On each side of a monitor arm's head, a slotted M10 x 1 screw is turned by hand tool to press a disc spring inwards on the head joint, with about 160 N when the spring is flat, and this nut carries that screw in the arm's thin aluminium ring. Distances are from the arm's middle plane: the joint's face turns at 11.5 mm, a rim on it with 13.3 mm inner radius reaches out to 14 mm, and the screw's head is sunk from 17.8 mm outwards. The nut must not turn when the screw does, and goes in from the inside before the joint; with two in every arm, 200,000 are needed a year.

A steel nut spares the soft aluminium a fine thread that is turned again and again. It is blanked from S235, tapped and zinc-plated, the cheapest way at 200,000 a year.

The outline is a 26 mm disc with two flats 16 mm apart. The round ends, of 13 mm radius, pass inside the joint's turning rim with 0.3 mm to spare. The flats key the nut in a pocket of the ring, so it needs no other lock, and corners rounded to 1.5 mm suit both the blanking die and the cast pocket.

It is 4 mm thick, which gives the thread four turns. The screw pushes inwards, so the nut is pressed outwards onto the ring's web and can't drop into the joint. Beside the thread 3 mm of steel is left at the flats.

The part in OpenSCAD (millimetres):

```openscad
// Side nut. Lies keyed in the ring, and carries the side screw.
// z points outwards from the nut's inner face, which lies 12.2 mm from the arm's middle plane

$fn = 96;

SIDE_NUT_R = 13;
SIDE_NUT_W = 16;
SIDE_NUT_T = 4;
SIDE_STUD_D = 10;
SIDE_NUT_FILLET = 1.5;

eps = 0.01;

module nut_profile() {
    offset(r = SIDE_NUT_FILLET)
        offset(delta = -SIDE_NUT_FILLET)
            intersection() {
                circle(r = SIDE_NUT_R);
                square([SIDE_NUT_W, 2 * SIDE_NUT_R + 1], center = true);
            }
}

module nut() {
    difference() {
        linear_extrude(height = SIDE_NUT_T)
            nut_profile();
        translate([0, 0, -eps])
            cylinder(d = SIDE_STUD_D, h = SIDE_NUT_T + 2 * eps);
    }
}

nut();
```
